This piece takes torque from a car's differential and passes it to three rollers that run along inside it. 200,000 a year. Distances are outboard from the side gear's inner face.

- Gear spline: ANSI B92.1 24/48, 23 teeth, ending at 16 mm. A ring of 1.6 mm wire, 21.8 mm inside, latches behind the gear; 10 mm of room there.
- 27 mm lip seal at 35 mm.
- Rollers: slices of a 31 mm sphere, 10.5 mm wide, on a 20.5 mm pitch radius, centred at 112 mm. They travel 22.4 mm inward and 19.5 mm outward, and must not fall out before fitting to the car.
- The spider's hub is a 38 mm sphere cut to 22 mm wide, and the shaft's end stands 15 mm inward of its centre; the spider's arms reach 31.2 mm from the axis.
- The 22.4 mm shaft swings up to 20 degrees, but only 12 when the spider is 18 mm inward.
- Boot: 72 mm bore, bead of 3 mm radius standing 0.8 mm, at 129 mm.
- 1,200 N m either way, 19.5 kN per roller.

The tracks need hard flanks and the stub a tough core, so I take 42CrMo4: forged hollow, turned, tracks milled, spline hobbed, then induction hardened, with the seal land ground.

The tracks are 31.15 mm wide, 0.15 mm over the roller, with flanks of 17 mm radius so that contact stays off the roller's edges. The 43 mm core clears the spider's hub and the 65 mm roof clears its arms, leaving 2.7 mm of wall under the boot's groove.

The floor stops the rollers after 25.5 mm. At the mouth six lugs are staked from the rim, which stays soft for that, and stop them after 21.1 mm. A cone opens the mouth to 53 mm for the shaft's swing.

Behind the spline a 22.8 mm waist lets the hob run out; it carries 515 MPa in shear. The teeth ahead of the ring's groove are cut down to 24.4 mm, so that the ring goes on without being overstretched.

The part in CadQuery (millimetres):

```python
"""Tripod housing: z = 0 on the cup's closed end, 57 mm outboard of the side gear's inner face, and +z points outboard."""

import math
import cadquery as cq

GEARBOX_SPLINE = (24, 23)  # 24/48, goes into the differential's side gear
FLANK, ADDENDUM, DEDENDUM = 30, 0.5, 0.675  # the standard's pressure angle, and its depths in modules
TOOTH_PLAY = 0.03  # comes off the width of a tooth
SHANK_D = 27
SEAT_GROOVE_R, SEAT_GROOVE_DEPTH = 3, 0.8  # takes a boot's bead
STUB_GROOVE = (19.8, 1.7)
STUB_NOSE = 24.4
HOUSING_D, HOUSING_L, HOUSING_EDGE, HOUSING_SEAT = 72, 81, 5, 72
STUB_L, STUB_RING_Z, STUB_SPLINE_END = 64, -58, -39
STUB_RELIEF = 9  # the hob runs out in a waist that is as thick as the spline's core
LAND_D, LAND_GROOVE = 27, (24.5, 3)  # the gearbox's 27 mm lip seal runs on the land
COLLAR_D, COLLAR_L = 28.5, 13
CUP_FLOOR, ROOF_D, CORE_D, TRACK_CORNER, LAND_CORNER, FLOOR_CORNER = 14, 65, 43, 7.4, 1, 0.8
TRACK_W, FLANK_R = 31.15, 17  # flanks flatter than the roller keep its contact clear of its edges
MOUTH_D, MOUTH_CONE = 53, 11  # lets the shaft swing, and ends short of the line that a roller bears on
LUG_X, LUG_Y, LUG_R, DENT_R = 23.5, 17.6, 3, 1.1  # the rim is staked in beside each track, and stops the rollers
PITCH_R = 20.5
LAND_GROOVE_Z = -COLLAR_L - LAND_GROOVE[1] / 2


def spline_d(spline, modules=0):
    """The diameter so many modules above the pitch circle."""
    pitch, teeth = spline
    return 25.4 / pitch * (teeth + 2 * modules)


def tip_d(spline):
    return spline_d(spline, ADDENDUM)


def root_d(spline):
    return spline_d(spline, -DEDENDUM)


def involute(degrees):
    return math.tan(math.radians(degrees)) - math.radians(degrees)


def half_tooth(spline, d):
    """Half the angle, in radians, that a tooth spans at a diameter."""
    roll = math.degrees(math.acos(spline_d(spline) * math.cos(math.radians(FLANK)) / d))
    return math.pi / 2 / spline[1] - TOOTH_PLAY / spline_d(spline) + involute(FLANK) - involute(roll)


def polar(r, degrees):
    return r * math.cos(math.radians(degrees)), r * math.sin(math.radians(degrees))


def spline_gaps(spline, z0, z1):
    """What the hob takes away between z0 and z1."""
    depths = (-DEDENDUM, ADDENDUM, 2.5 * ADDENDUM)
    (x0, y0), (x1, y1), (x2, y2) = [
        polar(d / 2, math.degrees(half_tooth(spline, d)) - 180 / spline[1])
        for d in (spline_d(spline, k) for k in depths)
    ]
    gap = (
        cq.Workplane("XY", origin=(0, 0, z0))
        .moveTo(x0, y0)
        .threePointArc((x1, y1), (x2, y2))
        .lineTo(SHANK_D / 2 + 1, y2)
        .lineTo(SHANK_D / 2 + 1, -y2)
        .lineTo(x2, -y2)
        .threePointArc((x1, -y1), (x0, -y0))
        .close()
        .extrude(z1 - z0)
    )
    return [gap.rotate((0, 0, 0), (0, 0, 1), 360 * k / spline[1]).val() for k in range(spline[1])]


def half_section(points):
    """A face to revolve about Z, from corners (radius, z) or (radius, z, corner radius)."""
    corners = [p[:2] for p in points]
    section = cq.Sketch().polygon([*corners, corners[0]])
    for r, z, radius in (p for p in points if len(p) == 3):
        section = section.reset().vertices(cq.selectors.NearestToPointSelector((r, z, 0))).fillet(radius)
    return cq.Workplane("XZ").placeSketch(section.reset())


def groove(size, z, open_d):
    """The half section of a groove (diameter, width) at z, open as far as another diameter."""
    diameter, width = size
    return cq.Workplane("XZ").moveTo((diameter + open_d) / 4, z).rect(abs(open_d - diameter) / 2, width)


def round_groove(size, z):
    """The half section of a groove (diameter, width) with a round floor."""
    diameter, width = size
    return cq.Workplane("XZ").moveTo(diameter / 2 + width, z).slot2D(2 * width, width)


def nose(diameter, groove_z, tip_z):
    """The half section of what comes off the teeth between a ring's groove and the tip."""
    return groove((diameter, abs(tip_z - groove_z)), (groove_z + tip_z) / 2, SHANK_D)


def seat_groove(seat_d, z):
    return round_groove((seat_d - 2 * SEAT_GROOVE_DEPTH, 2 * SEAT_GROOVE_R), z)


def housing_outline():
    """From the stub's tip to the mouth."""
    tip, waist, land = tip_d(GEARBOX_SPLINE) / 2, root_d(GEARBOX_SPLINE) / 2 - 0.05, LAND_D / 2
    return [(0, -STUB_L), (tip - 2.5, -STUB_L), (tip, 3.5 - STUB_L), (tip, STUB_SPLINE_END - 2), (waist, STUB_SPLINE_END, 2),
            (waist, STUB_SPLINE_END + STUB_RELIEF / 2, 15), (land, STUB_SPLINE_END + STUB_RELIEF),
            (land, -COLLAR_L), (COLLAR_D / 2, -COLLAR_L), (COLLAR_D / 2, 0, 3),
            (HOUSING_D / 2, 0, HOUSING_EDGE), (HOUSING_D / 2, HOUSING_L - 1), (HOUSING_D / 2 - 1, HOUSING_L), (0, HOUSING_L)]


def housing_mouth():
    """The cone that lets the shaft swing, drawn on into the hollow."""
    r, z = CORE_D / 2 - (MOUTH_D - CORE_D) / 4, HOUSING_L - 1.5 * MOUTH_CONE
    return [(0, HOUSING_L), (MOUTH_D / 2, HOUSING_L), (r, z), (0, z)]


def flank_angle(r):
    """How far from the middle of a track, in degrees, its flank crosses a radius."""
    shift = FLANK_R - TRACK_W / 2
    reach = math.hypot(PITCH_R, shift)
    return math.degrees(math.acos((r**2 + reach**2 - FLANK_R**2) / (2 * r * reach)) - math.atan2(shift, PITCH_R))


def tripod_tracks():
    """The section of the housing's hollow."""
    core, roof = CORE_D / 2, ROOF_D / 2
    middle = (core + roof) / 2
    at_core, at_middle, at_roof = flank_angle(core), flank_angle(middle), flank_angle(roof)
    outline = cq.Workplane("XY", origin=(0, 0, CUP_FLOOR)).moveTo(*polar(core, -at_core))
    for turn in (0, 120, 240):
        outline = (
            outline
            .threePointArc(polar(middle, turn - at_middle), polar(roof, turn - at_roof))
            .threePointArc(polar(roof, turn), polar(roof, turn + at_roof))
            .threePointArc(polar(middle, turn + at_middle), polar(core, turn + at_core))
            .threePointArc(polar(core, turn + 60), polar(core, turn + 120 - at_core))
        )
    tracks = cq.Face.makeFromWires(outline.close().val())
    for r, corner in ((roof, TRACK_CORNER), (core, LAND_CORNER)):
        tracks = tracks.fillet2D(corner, [v for v in tracks.Vertices() if abs(math.hypot(v.X, v.Y) - r) < 0.01])
    return tracks


staked = True

housing = half_section(housing_outline()).revolve(360, (0, 0, 0), (0, 1, 0))
for section in (half_section(housing_mouth()), seat_groove(HOUSING_D, HOUSING_SEAT), nose(STUB_NOSE, STUB_RING_Z, -STUB_L),
                groove(STUB_GROOVE, STUB_RING_Z, LAND_D), round_groove(LAND_GROOVE, LAND_GROOVE_Z)):
    housing = housing.cut(section.revolve(360, (0, 0, 0), (0, 1, 0)))

hollow = cq.Workplane(obj=cq.Solid.extrudeLinear(tripod_tracks(), cq.Vector(0, 0, HOUSING_L)))
housing = housing.cut(hollow.faces("<Z").edges().fillet(FLOOR_CORNER))

if staked:
    for side in (1, -1):
        spots = cq.Workplane("XY", origin=(0, 0, HOUSING_L)).polarArray(
            math.hypot(LUG_X, LUG_Y), side * math.degrees(math.atan2(LUG_Y, LUG_X)), 360, 3
        )
        housing = housing.union(spots.sphere(LUG_R, angle2=0, combine=False))
        housing = housing.cut(spots.sphere(DENT_R, combine=False))

gaps = spline_gaps(GEARBOX_SPLINE, -STUB_L, STUB_SPLINE_END)
result = cq.Workplane(obj=housing.val().cut(*gaps).clean())
```
